Background: the shoulder joint of a robot arm is stopped by a hardened pin, 16 x 80 mm, that sticks through a cast aluminium cheek into a track in the arm. The cheek alone is too thin to hold the pin square. This part, on the cheek's outside, must do so.

- The cheek is 12 mm thick. The pin passes through it 70 mm from the shoulder axis, and its tip must stand 49 mm inside the cheek.
- In an overrun the pin is pushed along its track, either way, with 7.3 kN acting 27 mm inside the cheek. The cheek's hole takes the shear.
- A bearing stub's flange, 140 mm across and 6 mm thick, lies on the same face around the shoulder axis. It has a 27 mm round notch at the pin.
- A cover leaves 31 mm above the cheek.
- 400 a year.

The pin wants to tip. About the middle of the cheek the moment is 7.3 kN × 33 mm = 241 N m, and the block has to turn it into a pull on its screws.

It is milled from C45 flat bar, 19 mm thick. With the 12 mm cheek and 49 mm of free pin that makes up the pin's 80 mm. The pin is pressed into a reamed hole 0.02 mm under its size.

A nose of 12.5 mm radius round the pin fits the flange's notch. Beyond the flange's edge the block widens to 56 mm along the push. Two M6 screws sit there, 20 mm to either side, and the block tips over its far edge at 28 mm: 241 / 0.048 = 5 kN on one screw. Their heads are sunk 6 mm. The corners between nose and ears have 4.5 mm radii.

CAD program (build123d, mm):

```python
"""Stop block. The origin is on the pin's axis at the cheek's outer face; X points away from the shoulder axis, Z out of the cheek."""

from collections import namedtuple
from build123d import *

LEAD_IN = 0.5
PITCH = {2.5: 0.45, 3: 0.5, 4: 0.7, 5: 0.8, 6: 1, 8: 0.75}  # M8: fine pitch
CLEAR = {2.5: 2.9, 3: 3.4, 4: 4.5, 5: 5.5, 6: 6.6, 8: 9}
TIGHT = 0.02
STOP_PINS = dict(J1=(16, 40), J2=(16, 80), J5=(6, 20))
BLOCK_T, BLOCK_NOSE_R, BLOCK_EARS, BLOCK_SCREWS, BLOCK_GRIP = 19, 12.5, (1, 19, 28), [(10, -20), (10, 20)], 13  # it holds the J2 pin square
UP = (0, 0, 1)
DOWN = (0, 0, -1)
CENTRE = [(0, 0)]


def outline(points, radius=0):
    with BuildSketch() as shape:
        with BuildLine():
            Polyline(*points, close=True)
        make_face()
        if radius:
            fillet(shape.vertices(), radius)
    return shape.sketch


def panel(x0, x1, y0, y1, radius=0):
    return outline([(x0, y0), (x1, y0), (x1, y1), (x0, y1)], radius)


def disc(r, *centres):
    with BuildSketch() as shape:
        with Locations(*(centres or CENTRE)):
            Circle(r)
    return shape.sketch


def upward(sketch, z0, z1, taper=0, mode=Mode.ADD):
    """Extrudes a plan from z0 to z1."""
    return extrude(Plane.XY.offset(z0) * sketch, abs(z1 - z0), dir=UP if z1 > z0 else DOWN, taper=taper, mode=mode)


def turned(profile, mode=Mode.ADD):
    """Revolves (diameter, z) points about Z."""
    revolve(Plane.XZ * outline([(d / 2, z) for d, z in profile]), Axis.Z, mode=mode)


Cut = namedtuple("Cut", "how at points size depth through", defaults=[False])


def drilled(at, points, d, depth, through=True):
    return Cut("drill", at, points, d, depth, through)


def reamed(at, points, d, depth, through=True):
    return Cut("ream", at, points, d, depth, through)


def machine(cuts):
    """Takes the machined features off the part that is being built."""
    tools = []
    for cut in cuts:
        d, depth = cut.size, cut.depth + 0.3 * cut.through
        with BuildPart(mode=Mode.PRIVATE) as tool:
            if isinstance(d, tuple):
                upward(panel(-d[0] / 2, d[0] / 2, -d[1] / 2, d[1] / 2, d[2]), -depth, 0)
            elif cut.how == "seat":
                turned([(0, 0), (d + 2 * LEAD_IN, 0), (d, -LEAD_IN), (d, -depth), (0, -depth)])
            elif cut.how == "tap" and not cut.through:
                core, end = d - PITCH[d], depth + 3 * PITCH[d]
                turned([(0, 0.3), (d, 0.3), (d, -depth), (core, -depth), (core, -end), (0, -end - 0.18 * core)])
            else:
                upward(disc(d / 2), -depth, 0 if cut.how == "pocket" else 0.3)
        placed = [cut.at * Pos(*p) * tool.part for p in cut.points]
        if isinstance(d, tuple):
            add(placed, mode=Mode.SUBTRACT)
        else:
            tools += placed
    add(tools, mode=Mode.SUBTRACT)


BLOCK_CUTS = {
    "pin hole": reamed(Pos(0, 0, BLOCK_T), CENTRE, STOP_PINS["J2"][0] - TIGHT, BLOCK_T),
    "screw seats": Cut("counterbore", Pos(0, 0, BLOCK_T), BLOCK_SCREWS, 11, BLOCK_T - BLOCK_GRIP),
    "screws": drilled(Pos(0, 0, BLOCK_GRIP), BLOCK_SCREWS, CLEAR[6], BLOCK_GRIP),
}


def block_plan():
    near, far, half = BLOCK_EARS
    with BuildSketch() as plan:
        add(panel(near, far, -half, half, 4) + disc(BLOCK_NOSE_R))
        fillet(plan.vertices().filter_by_position(Axis.X, near - 0.1, near + 0.1).sort_by_distance((0, 0, 0))[:2], 4.5)
    return plan.sketch


with BuildPart() as block:
    upward(block_plan(), 0, BLOCK_T)
    machine(BLOCK_CUTS.values())

result = block.part
```
